A small stepper turns a cam that lifts the picker's fingers. Hold that motor on the back of the picker's tray wall. One per machine, 40 a year.

Datum: the wall's rear face, the picker's middle line, and the height of the fingers' pivot. The wall has two M4 threads 4 mm left of the middle, 20 and 44 mm below the pivot. The motor's axis runs left to right, 37 mm behind the wall and 30 mm below the pivot. Its mounting face looks left and stands 14 mm right of the middle. It is a NEMA 17: 42.3 mm square, pilot 22 x 2 mm, four M3 threads 4.5 mm deep on a 31 mm square. Its shaft is 20 mm long and carries a cam 12 mm wide, centred on the middle line. The cam is a 52 mm disc set 3.5 mm off the axis, so it sweeps a radius of 29.5 mm and passes 7.5 mm behind the wall.

The fingers press down on the cam with 80 N. The motor turns with up to 0.48 N m. Space beside the cam is tight.

The wall and the motor's face are at right angles, so an angle folded once from sheet joins them. I laser-cut it from 2 mm 304, which needs no coat. At 2 mm it is as thick as the motor's pilot, which ends flush and leaves the cam its room. M3 x 6 screws then enter the motor by 4 mm.

The leg is 58 mm long and 41 mm high, just under the motor's own size. The 80 N act along its height, its stiff direction: 80 x 35 mm over 560 mm³ gives 5 MPa. The cam also sits 13 mm beside the sheet and twists it, which adds about 19 MPa of shear. Both are low, so I leave out a rib, which would take space from the cam.

The foot is 26 mm wide and turns left, between the wall and the cam, where the wall's threads are. Its two screws are 24 mm apart in height and take the tipping moment of 3 N m with about 125 N each. Tumbling takes off the burrs.

CAD program (CadQuery, mm):

```python
"""Cam bracket. The origin is the fingers' pivot on the picker's middle line; the wall's rear face lies on y = 4."""

import cadquery as cq

CLEAR = {3: 3.4, 4: 4.5, 5: 5.5, 6: 6.6, 8: 9, 10: 11}
WALL_T = 5
TRAY_BACK = -1
STEP_Y = TRAY_BACK + WALL_T
STEPPER_HOLES = 31
STEPPER_PILOT = 22
STEPPER_SHAFT = 20
CAM_D = 52
CAM_W = 12
CAM_THROW = 3.5
FOLLOWER_AT = (41, -1)
FOLLOWER_D = 13
CAM_AT = (FOLLOWER_AT[0], FOLLOWER_AT[1] + CAM_THROW - (CAM_D + FOLLOWER_D) / 2)
CAM_MOTOR_U, CAM_BRACKET_T, CAM_BRACKET_HOLES = STEPPER_SHAFT - CAM_W / 2, 2, [(-4, -20), (-4, -44)]


def folded(plane, start, corner, end, t):
    """Section of a sheet folded from along x to along y, t thick to the left of the path, with an inside radius of t."""
    x, y = corner
    return (
        plane.moveTo(start, y)
        .lineTo(x - 2 * t, y)
        .tangentArcPoint((x, y + 2 * t), relative=False)
        .lineTo(x, end)
        .lineTo(x - t, end)
        .lineTo(x - t, y + 2 * t)
        .tangentArcPoint((x - 2 * t, y + t), relative=False)
        .lineTo(start, y + t)
        .close()
    )


t, low = CAM_BRACKET_T, CAM_AT[1] - 21
bracket = folded(cq.Workplane("XY", origin=(0, 0, low)), -12, (CAM_MOTOR_U, STEP_Y), CAM_AT[0] + 21, t).extrude(41)
bracket = (
    bracket.copyWorkplane(cq.Workplane("YZ", origin=(CAM_MOTOR_U, *CAM_AT)))
    .circle((STEPPER_PILOT + 0.2) / 2)
    .cutBlind(-t)
    .rarray(STEPPER_HOLES, STEPPER_HOLES, 2, 2)
    .circle(CLEAR[3] / 2)
    .cutBlind(-t)
)
bracket = (
    bracket.copyWorkplane(cq.Workplane("XZ", origin=(0, STEP_Y, 0)))
    .pushPoints(CAM_BRACKET_HOLES)
    .circle(CLEAR[4] / 2)
    .cutBlind(-t)
)

result = bracket
```
